This wheel moves the liquid in a spray pump and is driven through a closed wall by a ring magnet bonded to it.

- Datum: the can's flat face behind the wheel; plus is toward the inlet.
- Chamber: 55 mm across, its floor at +15 mm, with an 18 mm inlet in the middle. From the datum to +5 mm a ring on the can narrows it to 48.6 mm.
- Behind the datum the can has a 26 mm bore, 24 mm deep. The magnet sits there: 24 mm outside, 10 mm bore, 18 mm long.
- A fixed 5 mm ceramic spindle runs through on the axis. Its 12 mm head faces the wheel at +6.2 mm and takes the end thrust.
- Duty: 7 litres a minute at 9,000 rpm, 0.1 N m.
- Pressure behind a wheel of this size can push it toward the inlet with an estimated 120 N. Reduce that.
- The liquid is the only lubricant. Yearly need: 80,000.

Running wet on ceramic calls for a stiff, chemically resistant plastic, so the wheel is moulded in PPS with 40% glass.

A 46 mm disc carries six straight vanes, 8 mm high, which pass the chamber's floor with 1 mm to spare. They start outside the spindle's head.

Twelve ribs on the back, 3.2 mm high and 0.8 mm from the can, spin the liquid there and lower its pressure. The estimated pull falls from 120 N to 28 to 42 N, still to be tested. The spindle's head takes it on about 93 mm², at most 0.45 MPa. The face wears, so the wheel counts as a service part.

The hub tapers to just under 10 mm where the magnet sits. Its bore is nearly 30 mm long, and moulded alone it would need draft. It is cored small and drilled parallel to 5.1 mm, so that it runs along its whole length.

CAD program (build123d, mm):

```python
"""Impeller. The datum, the can's flat face, is at z = 76 here, and the inlet lies toward -z."""

import math
from functools import cache
from build123d import *

VOLUTE_Z = 58
CAN_Z = 76
Z = Vector(0, 0, 1)
CUT = Mode.SUBTRACT


def tan(angle):
    return math.tan(math.radians(angle))


def facing(at, along, x=None):
    return Plane(Vector(at), x_dir=x, z_dir=along).location


def inset(corners, by):
    """The counter-clockwise outline with every side moved inward."""
    corners, out = [Vector(*c) for c in corners], []
    for a, b, c in zip(corners[-1:] + corners, corners, corners[1:] + corners[:1]):
        m, n = Z.cross(b - a).normalized(), Z.cross(c - b).normalized()
        out.append(tuple(b + (m + n) * (by / (1 + m.dot(n))))[:2])
    return out


def outline(corners, z=0, radius=0, plane=Plane.XY):
    with BuildSketch(plane.offset(z)) as sketch:
        Polygon(*corners, align=None)
        if radius:
            fillet(sketch.vertices(), radius)
    return sketch.sketch


def prism(corners, z0, z1, radius=0, draft=0, mode=Mode.ADD, plane=Plane.XY):
    """An outline at z0, carried to z1 and narrowing by its draft."""
    start, shrink = outline(corners, z0, radius, plane), abs(z1 - z0) * tan(draft)
    if draft:
        loft([start, outline(inset(corners, shrink), z1, radius and max(radius - shrink, 0.3), plane)], ruled=True, mode=mode)
    else:
        extrude(start, z1 - z0, dir=plane.z_dir, mode=mode)


def block(x0, x1, y0, y1, z0, z1, radius=0, draft=0, mode=Mode.ADD, plane=Plane.XY):
    (x0, x1), (y0, y1) = sorted((x0, x1)), sorted((y0, y1))
    prism([(x0, y0), (x1, y0), (x1, y1), (x0, y1)], z0, z1, radius, draft, mode, plane)


def rib(*sizes, **more):
    """A block on its own, for a pattern."""
    with BuildPart(mode=Mode.PRIVATE) as one:
        block(*sizes, **more)
    return one.part


def turned(profile, mode=Mode.ADD):
    """A profile of (radius, z), revolved about z."""
    revolve(outline(profile, plane=Plane.XZ), Axis.Z, mode=mode)


def hole(at, along, d, depth, **more):
    return {"at": list(Vector(at)), "along": list(Vector(along)), "d": d, "depth": depth, **more}


def drill(holes):
    """Drilled holes with their 118 degree points; threads at the major diameter."""
    bits = []
    for h in holes:
        r, depth = h.get("ream", h["d"]) / 2, h["depth"]
        mouth = [(h["tap"] / 2, h["tap_depth"]), (h["tap"] / 2, 0)] if "tap" in h else [(r, 0)]
        with BuildPart(mode=Mode.PRIVATE) as bit:
            turned([(0, 0), (0, depth + r / tan(59)), (r, depth), *([(r, h["tap_depth"])] if "tap" in h else []), *mouth])
        bits.append(facing(h["at"], h["along"]) * bit.part)
    if bits:
        add(bits, mode=CUT)


CAN_END = CAN_Z + 24
IMPELLER_Z = CAN_Z - 6
JOURNAL = hole((0, 0, CAN_END), -Z, 5.1, CAN_END - IMPELLER_Z + 1)  # the impeller runs on its 5 mm spindle
BACK_VANES = 12
BACK_VANE_H = 3.2


@cache
def impeller_moulding():
    with BuildPart() as impeller:
        turned([(2.1, IMPELLER_Z), (23, IMPELLER_Z), (22.9, IMPELLER_Z + 2), (5.05, IMPELLER_Z + 2), (4.8, CAN_END - 0.3), (2.4, CAN_END - 0.3)])
        with PolarLocations(0, 6):
            add(rib(7, 21.8, 3, 5, IMPELLER_Z, VOLUTE_Z + 4, draft=1.5))
        with PolarLocations(0, BACK_VANES):
            add(rib(10, 22.6, -0.7, 0.7, IMPELLER_Z + 2, IMPELLER_Z + 2 + BACK_VANE_H, draft=1.5))
    return impeller.part


with BuildPart() as impeller:
    add(impeller_moulding())
    drill([JOURNAL])

result = impeller.part
```
